Each end of an axis carriage has an open bay with a belt clamp in it. The part closes the end face beside the bay and holds a clip-on cover in front of it.

- End face: 50 mm wide, 14 mm high, with the two top edges chamfered 1.5 mm. M3 threads lie 20 mm either side of centre, 7 mm below the top.
- The cover is 30 mm wide and finishes flush with the top and the front. It straddles a wall: its legs leave a space from 1.8 to 5.2 mm off the end face, open below, with its ceiling 2 mm under the carriage's top. At the foot of the inner leg a tongue reaches 1.5 mm into the bay, under the bay's roof, which lies 4 mm below the carriage's top.
- At the end of travel there is room for about 10 mm in front of the carriage.
- No load beyond handling; sand and dust.
- 24 a year.

There is almost no load, and the shape has a recess on both faces. At 24 a year a mould is out of the question, so the cap is printed in PA12.

It continues the carriage's outline, 50 x 14 mm with the same 1.5 mm chamfers, and is 7 mm thick. That leaves travel to spare in front.

The middle 30.4 mm is cut back on both faces and at the top. What remains is a 3 mm web, from 2 to 5 mm off the end face. The cover slips over it with 0.2 mm of play at each leg and side.

Two countersunk M3 screws go through the solid cheeks, so no head stands out. The same screws hold the cover: its inner leg is trapped behind the web, which keeps the tongue under the bay's roof, so the cover can't lift off.

The part in CadQuery (millimetres):

```python
"""Carriage cap: x outward from the carriage's end face, z up from 72 below the carriage's top."""

import cadquery as cq

CLEAR = {3: 3.4, 4: 4.5, 5: 5.5, 6: 6.6, 8: 9}
COUNTERSINK = 2.24  # ISO 10642 head, in screw diameters
CARRIAGE_W = 50
CARRIAGE_TOP = 72
CARRIAGE_UNDER = 58
CARRIAGE_EDGE = 1.5
CAP_L, CAP_SCREW, WIPER_W = 7, (20, 65), 30
BOTH = (-1, 1)


def slab(xs, width, zs):
    return cq.Workplane("XY", origin=(xs[0], 0, zs[0])).box(
        xs[1] - xs[0], width, zs[1] - zs[0], centered=(False, True, False)
    )


cap = (
    slab((0, CAP_L), CARRIAGE_W, (CARRIAGE_UNDER, CARRIAGE_TOP))
    .edges("|X and >Z")
    .chamfer(CARRIAGE_EDGE)
    .cut(slab((0, CAP_L), WIPER_W + 0.4, (CARRIAGE_UNDER, CARRIAGE_TOP)))
    .union(slab((2, CAP_L - 2), WIPER_W + 0.4, (CARRIAGE_UNDER, CARRIAGE_TOP - 2)))
    .copyWorkplane(cq.Workplane("YZ", origin=(CAP_L, 0, 0)))
    .pushPoints([(side * CAP_SCREW[0], CAP_SCREW[1]) for side in BOTH])
    .cskHole(CLEAR[3], COUNTERSINK * 3, 90)
)

result = cap
```
